The front rail of a hospital cart's cast base shows between the two front legs, and needs a strip that hides the grey-painted casting and stands kicks, mops and disinfectant. Measured from the top edge of the rail's front face at mid-width, that face is 24 mm high, recedes by 2° toward the bottom, and is flat for 157 mm to each side, where round corners lead into the legs; the cabinet's front cover begins 3 mm above the edge, and its face stands 4 mm ahead of it, which the strip must not pass. It carries no load, and 150 are needed a year.

The strip only has to hide a flat face and survive knocks, so a flat piece of 3 mm ABS V0 does it. It is coloured through, so a scratch shows no other colour. Routing it from sheet needs no mould for 150 a year; a laser would melt and char the edges, and draw toxic fumes from flame-retardant ABS.

- **Thickness:** 3 mm leaves the strip 1 mm behind the cover's face, so nothing that slides down the cover catches on its top edge. A toe at the strip's own height still hits it, but there the rail backs it.
- **Height:** 26 mm covers the 24 mm rail and hangs 2 mm below it, which hides the casting's lower edge.
- **Width:** 304 mm at the top stays 5 mm clear of the round corners on each side, so the back lies flat. It tapers to 292 mm at the bottom.
- **Corners:** 2 mm radii at the top, and 6 mm at the bottom, where mops catch.

There are no holes. All of the back but its lowest 2 mm is a bonding face, and nothing collects dirt.

The part in CadQuery (millimetres):

```python
"""Front apron, lying on its back: the origin is the middle of its top edge, y runs up the rail's face and z away from it."""

import cadquery as cq

BASE_RAIL = 24
WALL = 3  # ABS sheet

apron = (
    cq.Workplane("XY")
    .polyline([(152, 0), (146, -BASE_RAIL - 2), (-146, -BASE_RAIL - 2), (-152, 0)])
    .close()
    .extrude(WALL)
    .edges("|Z and >Y")
    .fillet(2)
    .edges("|Z and <Y")
    .fillet(6)
)

result = apron
```
